The fork holds a front roller of a robotic mower and lets it trail behind a swivel axis. Heights are from the ground. Above it, a steel thrust washer on the body has its lower face at 88.9 mm; an 8 mm steel stem with a 12 mm head runs up from the fork through that washer. The roller is 64 mm across and 28 wide. It turns on a 5.9 mm pin at height 32, and its bearings' inner rings stand out to 14.6 mm each side of the middle. Nothing else comes within 60 mm of the swivel axis. Driving against a kerb puts 310 N on the pin, rearward. Wet grass and grit are everywhere, and the yearly need is 60,000.

The kerb decides the section. From pin to crown the lever is 35.5 mm, so the legs bend with 11 N m. Two legs about 3.8 mm thick and 28 mm deep see 11 MPa there, which PA6-GF30 bears well even when damp. One moulding forms legs, crown and stem boss, and doesn't rust.

The pin lies 20 mm behind the stem, so the roller swings round by itself; it then sweeps 53 mm, inside the free 60. The legs lean back to it and are cut away in front, where grass would collect.

Between the legs 29.2 mm are free at the crown and a little more below, for draft. That leaves 0.4 mm beside each inner ring. The pin's holes are 6.1 mm.

The stem is pressed from below into a boss about 21 mm long, reamed to 7.97 mm, and its head bears under the crown. So the fork can't drop off when the mower is lifted.

The model, in build123d:

```python
"""Caster fork."""

import math
from build123d import *

SIDES = (-1, 1)  # left, right
DRAFT = 1
FLOOR_Z = 92
TRAIL = 20
ROLLER_R = 32
STEM_R = 4
STEM_SEAT = 7.97


def tan(degrees):
    return math.tan(math.radians(degrees))


def rounded(corners, inset=0):
    """A closed outline through corners (x, y, radius), anticlockwise, moved inward by inset."""
    arcs = []
    for before, (x, y, r), after in zip([corners[-1], *corners], corners, [*corners[1:], corners[0]]):
        at = Vector(x, y)
        u, v = (at - Vector(*before[:2])).normalized(), (Vector(*after[:2]) - at).normalized()
        turn = math.atan2(u.cross(v).Z, u.dot(v))
        way, left = math.copysign(1, turn), Vector(-u.Y - v.Y, u.X + v.X).normalized()
        at, r = at + left * (inset / math.cos(turn / 2)), max(r - way * inset, 0.4)
        reach = r * math.tan(abs(turn) / 2)
        arcs.append((at - u * reach, at + left * (way * r * (1 / math.cos(turn / 2) - 1)), at + v * reach))
    return Wire([e for a, b in zip(arcs, [*arcs[1:], arcs[0]]) for e in (Edge.make_three_point_arc(*a), Edge.make_line(a[2], b[0]))])


def tiers(*wires):
    return Solid.make_loft(wires, ruled=True)


def turned(*points):
    """A solid of revolution about z, from points (radius, z)."""
    return Solid.revolve(Face(Wire.make_polygon([(r, 0, z) for r, z in points])), 360, Axis.Z)


def boss(r, root, tip, draft=DRAFT):
    """A drafted peg of radius r at its tip."""
    return turned((0, root), (r + abs(tip - root) * tan(draft), root), (r, tip), (0, tip))


def bore(d, z0, z1):
    return boss(d / 2, z0, z1, 0)


def rib(x0, x1, t, root, tip, draft=0.6):
    """A drafted wall along x, t thick at its tip."""
    grow = abs(tip - root) * tan(draft)
    return tiers(*(Wire.make_polygon([(x0 - g, -t / 2 - g, z), (x1 + g, -t / 2 - g, z), (x1 + g, t / 2 + g, z), (x0 - g, t / 2 + g, z)]) for z, g in ((root, grow), (tip, 0))))


def across(points, x0, x1):
    """A side view (y, z), drawn across the mower from x0 to x1."""
    return Solid.extrude(Face(Wire.make_polygon([(x0, y, z) for y, z in points])), (x1 - x0, 0, 0))


def along(points, y0, y1):
    """A rear view (x, z), drawn along the mower from y0 to y1."""
    return Solid.extrude(Face(Wire.make_polygon([(x, y0, z) for x, z in points])), (0, y1 - y0, 0))


def sideways(side, x=0, y=0, z=0):
    """A place whose z points out to that side."""
    return Pos(side * x, y, z) * Rot(0, 0, 90 - 90 * side) * Rot(0, 90, 0)


def pin_holes(x0, x1, y, z, d):
    return [sideways(s, 0, y, z) * bore(d, x0, x1) for s in SIDES]


CROWN_UNDER = 67.5
BUSH_FLANGE = 1.5
FORK_IN = 14.6
FORK_OUT = 19.2
THRUST_WASHER = (8.4, 16, 1.6)  # ISO 7089, between the fork and the bush
AXLE_HOLE = 6.1


def fork_underside():
    corners = [(40, 104.5, 1), (-TRAIL + 1, ROLLER_R - 13, 9), (-TRAIL - 24, ROLLER_R + 12, 1), (-70, 0, 1), (40, 0, 1)]
    return Solid.extrude(Face(Plane.YZ.offset(-60) * rounded(corners)), (120, 0, 0))


def fork_gap():
    return along([(-FORK_IN - 0.55, 17), (FORK_IN + 0.55, 17), (FORK_IN, CROWN_UNDER), (-FORK_IN, CROWN_UNDER)], -58, 29)


crown, top = CROWN_UNDER + 3.5, FLOOR_Z - BUSH_FLANGE - THRUST_WASHER[2]
with BuildPart() as fork:
    add(across([(-TRAIL - 15, 18), (11, 18), (10, crown), (-17, crown)], -30, 30))
    add(along([(-FORK_OUT - 0.1, 18), (FORK_OUT + 0.1, 18), (FORK_OUT - 0.9, crown), (0.9 - FORK_OUT, crown)], -50, 20), mode=Mode.INTERSECT)
    add([fork_gap(), fork_underside()], mode=Mode.SUBTRACT)
    add([boss(STEM_R + 3, CROWN_UNDER + 1, top), along([(-17, CROWN_UNDER + 3), (17, CROWN_UNDER + 3), (6, top - 5), (-6, top - 5)], -3, 3) & rib(-18, 18, 2, CROWN_UNDER, top)])
    add([turned((0, CROWN_UNDER - 1), (STEM_R + 0.5, CROWN_UNDER - 1), (STEM_R + 0.5, CROWN_UNDER), (STEM_SEAT / 2, CROWN_UNDER + 0.6), (STEM_SEAT / 2, top + 1), (0, top + 1)),
         *pin_holes(0, 30, -TRAIL, ROLLER_R, AXLE_HOLE)], mode=Mode.SUBTRACT)

result = fork.part
```
